The nose leg of our unmanned aircraft is steered by a small servo that rides on the leg. Please design what holds that servo.

Datum in mm: the leg's folding pivot, X down the leg's axis, Y across, Z square to both. The leg's metal block ends at x = 18. Its flat face at z = -12 has two M3 threads, 6 deep, at x = -6 and x = 8 on the centre line. Below the block a ring, 22 in diameter, and then a spring, 21 in diameter, surround the axis; stay clear of both.

The leg folds up by 90° into its actuator, and two doors shut under it. With the leg up, the actuator's housing fills y = ±15 above z = 21, from the block to x = 64. Its two cheeks stand 22.4 apart beside the block. The shut door has a rib at y = -27, whose top is at z = -15.5 where x = 28 and falls away down the leg.

The servo's output axis runs along X at y = -24, z = 3. Its tabs rest on a face at x = 34.5, on the side toward the block. The case passes behind that face: 12 wide, from 6 below the output axis to 17 above it. Its screws, 2.2 tapping, lie 8.5 below and 19.5 above.

At stall the steering link pulls 33 N along Y at x = 23.5, z = 15. One an aircraft, ten a year.

Two faces at right angles have to be joined around a spring, so the shape is an L: a foot on the block and an upright for the servo. I sinter it in PA12, which gives both in one piece for ten a year.

The foot is 3 mm thick with two 3.4 mm holes. M3 × 8 screws then reach 5 mm into the 6 mm threads. It lies 1 mm clear of the ring and 1.5 mm clear of the spring, and widens toward the servo. With the leg up, the door's rib stays 0.5 mm below it.

The link's pull acts 27 mm above the foot: 33 N × 27 mm = 0.9 N m, which rocks the upright sideways. I make the upright 5 mm thick and run it 26.5 mm wide into the foot. Its inner edge slopes away from the axis and stays about 1.6 mm from the spring.

The same pull twists the foot where it leaves the block. 33 N × 28.5 mm = 0.94 N m on a neck of 16 × 3 mm would make 22 MPa of shear. PA12 yields at about 28 MPa, so such a neck would have only 1.3 times in hand, too little for a nose wheel's steering. I therefore make the foot 20 mm wide there, to y = ±10. That brings 17 MPa and 1.6 times, and still clears each cheek by 1.2 mm.

With the leg up, the upright stands only 0.5 mm beside the housing, and the play of the screws in their holes lets it swing by 1 mm. Push the servo outward while you tighten them, then let the actuator fold the leg, with the doors open, to see that it passes. The leg can't be folded by hand: the actuator's lead screw and locks hold it.

The window is 12.4 × 23.4 mm, 0.2 mm clear of the case all round. Two 1.7 mm holes take the tapping screws.

CAD program (CadQuery, mm):

```python
"""Steering bracket. Screwed under the nose trunnion, it holds the steering servo beside the spring."""

import cadquery as cq

M3_CLEAR = 3.4
TRUNNION_X = (-12, 18)
TRUNNION_FACE = 12
TRUNNION_HOLES = (-6, 8)
TILLER_X = 23.5
TILLER_R = 15
STEER_SERVO_Y = -24
BRACKET = 3
ARM_R = 12
MICRO_ARM_Z = 11
MICRO_HOLES = (-8.5, 19.5)
MICRO_BODY = (-6, 17)
MICRO_WIDTH = 12
STEER_SERVO_AT = (TILLER_X + MICRO_ARM_Z, STEER_SERVO_Y, TILLER_R - ARM_R)

(x, y, z), foot = STEER_SERVO_AT, -TRUNNION_FACE - BRACKET
plate = (
    cq.Workplane("XY")
    .workplane(offset=foot)
    .polyline([(TRUNNION_X[0] + 1, -10), (x - 14, -10), (x - 4, y - 8.5), (x + 5, y - 8.5), (x + 5, 10), (TRUNNION_X[0] + 1, 10)])
    .close()
    .pushPoints([(hole, 0) for hole in TRUNNION_HOLES])
    .circle(M3_CLEAR / 2)
    .extrude(BRACKET)
)
upright = (
    cq.Workplane("YZ")
    .workplane(offset=x)
    .polyline([(y - 8.5, foot), (-6, foot), (-6, -TRUNNION_FACE), (y + 8.5, 0), (y + 8.5, z + 23), (y - 8.5, z + 23)])
    .close()
    .pushPoints([(y, z + sum(MICRO_BODY) / 2)])
    .rect(MICRO_WIDTH + 0.4, MICRO_BODY[1] - MICRO_BODY[0] + 0.4)
    .pushPoints([(y, z + hole) for hole in MICRO_HOLES])
    .circle(0.85)
    .extrude(5)
)

result = plate.union(upright)
```
